Pneumatic clamps hold trays by recesses in their end walls; this is the piece that moves in and carries the tray. Datum: the cylinder's axis, y up.

- The cylinder's rod, 12 mm with an M6 thread, pushes on its back.
- Two hardened 12 mm h6 guide shafts at x ±101, y 0, fixed in the piece.
- The recess is 290 mm wide, 24 mm high and 10 mm deep, with 8 mm corner radii. Its roof is at y 39. With the clamp shut, the wall stands 5 mm from the jaw's body.
- An 8 mm locating pin at x -156, y 14, screwed from behind, enters the wall. Half of the jaws have it; in the others its hole stays empty.
- Load up to 260 N, hanging on the recess's roof.
- Trays may arrive a little high or off to one side.
- 160 a year.

The tray should hang on a broad edge, so the jaw gets a finger 250 mm wide, 8 mm thick and 15 mm long. It crosses the 5 mm gap and reaches the recess's floor, with its top at y 39 under the roof. Under 260 N the finger's root sees about 1 MPa; the thickness is for handling, not strength.

For trays that are off to one side, the finger has 20 mm of room at each end, and its corners are cut by 7 mm. A high tray's roof stands clear above the finger; the 2 mm chamfer on the upper front edge is for a tray that sits a little low.

The body is 12 mm thick and 50 mm high. It runs to x -168 to take the pin, but only to x 125 on the other side.

The guide shafts are pressed into 11.98 mm holes, reamed to R7 (11.966 to 11.984 mm), so that even the thinnest h6 shaft, 11.989 mm, is gripped. The rod's screw is countersunk, so it clears the wall. Finger and body are milled from one 6061-T6 bar, with all holes square to the same face.

CAD program (FreeCAD, mm):

```python
"""Clamp jaw.  Its finger carries the tray by the roof of the grip, and bears on the grip's floor."""

import FreeCAD as App
import Part
from FreeCAD import Vector

CLEAR = {3: 3.4, 4: 4.5, 5: 5.5, 6: 6.6, 8: 9, 10: 11, 12: 13.5}
SEAT_FIT = 0.02  # R7: the hole is so much under the h6 guide shaft that is pressed in
BOTH = (-1, 1)
BIG = 50
WAIST_LOW = 745
WAIST_TOP = WAIST_LOW + 2 * BIG
WALL_W = 336
WALL_PIN_X = 156
PIN_D = 8
GRIP_H = 24
GRIP_Z = 38
INDEX_Z = 25
PARTING_X = 808
WORK_X = 1420
DRUM_D = 60
BELT_T = 2
BELT_R = DRUM_D / 2 + BELT_T
HEAD_LOW = 50
UPPER_AXIS = WAIST_TOP + HEAD_LOW
UPPER_BELT = UPPER_AXIS + BELT_R
GUIDE_PINS = 101
CLAMPS = {"Work": (WORK_X, 258, 80, 938), "Parting": (PARTING_X, 378, 168, 1016)}  # x, block length, rods, height of the cylinder
JAW_T, JAW_W, JAW_LOW, FINGER_T, FINGER_L = 12, 250, -11, 8, 15
GUIDE_SHAFT = (12, 100)
FINGER_TOP = UPPER_BELT + GRIP_Z + GRIP_H / 2 - CLAMPS["Work"][3]  # the roof of the work tray's grip lies on the finger
FINGER_CHAMFER = 2
FINGER_END_CHAMFER = 7
X, Y, Z = Vector(1, 0, 0), Vector(0, 1, 0), Vector(0, 0, 1)


def block(x0, x1, y0, y1, z0, z1):
    return Part.makeBox(x1 - x0, y1 - y0, z1 - z0, Vector(x0, y0, z0))


def hole(place, d, depth, into=-Z):
    return Part.makeCylinder(d / 2, depth, place, into)


def lead_in(place, d, size, into=-Z):
    return Part.makeCone(d / 2 + size, d / 2, size, place, into)


def countersunk(place, d, depth, into=-Z):
    return [hole(place, CLEAR[d], depth, into), lead_in(place, CLEAR[d], 1.12 * d - CLEAR[d] / 2, into)]


def prism(points, direction):
    return Part.Face(Part.makePolygon(points + points[:1])).extrude(direction)


INDEX_SEAT = Vector(-WALL_PIN_X, UPPER_BELT + INDEX_Z - CLAMPS["Work"][3], 0)

half, tip, c, end = JAW_W / 2, -JAW_T - FINGER_L, FINGER_CHAMFER, FINGER_END_CHAMFER
jaw = block(-WALL_W / 2, half, JAW_LOW, FINGER_TOP, -JAW_T, 0)
outline = [(-half, -JAW_T), (-half, tip + end), (end - half, tip), (half - end, tip), (half, tip + end), (half, -JAW_T)]
finger = prism([Vector(x, FINGER_TOP, z) for x, z in outline], Y * -FINGER_T)
part = jaw.fuse(finger).removeSplitter()

corner = [(FINGER_TOP - c, tip), (FINGER_TOP, tip), (FINGER_TOP, tip + c)]
cuts = [prism([Vector(-half, y, z) for y, z in corner], X * JAW_W)]
cuts += [hole(Vector(k * GUIDE_PINS, 0, 0), GUIDE_SHAFT[0] - SEAT_FIT, JAW_T) for k in BOTH]
cuts.append(hole(INDEX_SEAT, PIN_D, JAW_T))
cuts += countersunk(Vector(0, 0, -JAW_T), 6, JAW_T, Z)

result = part.cut(cuts).removeSplitter()
Part.show(result)
```
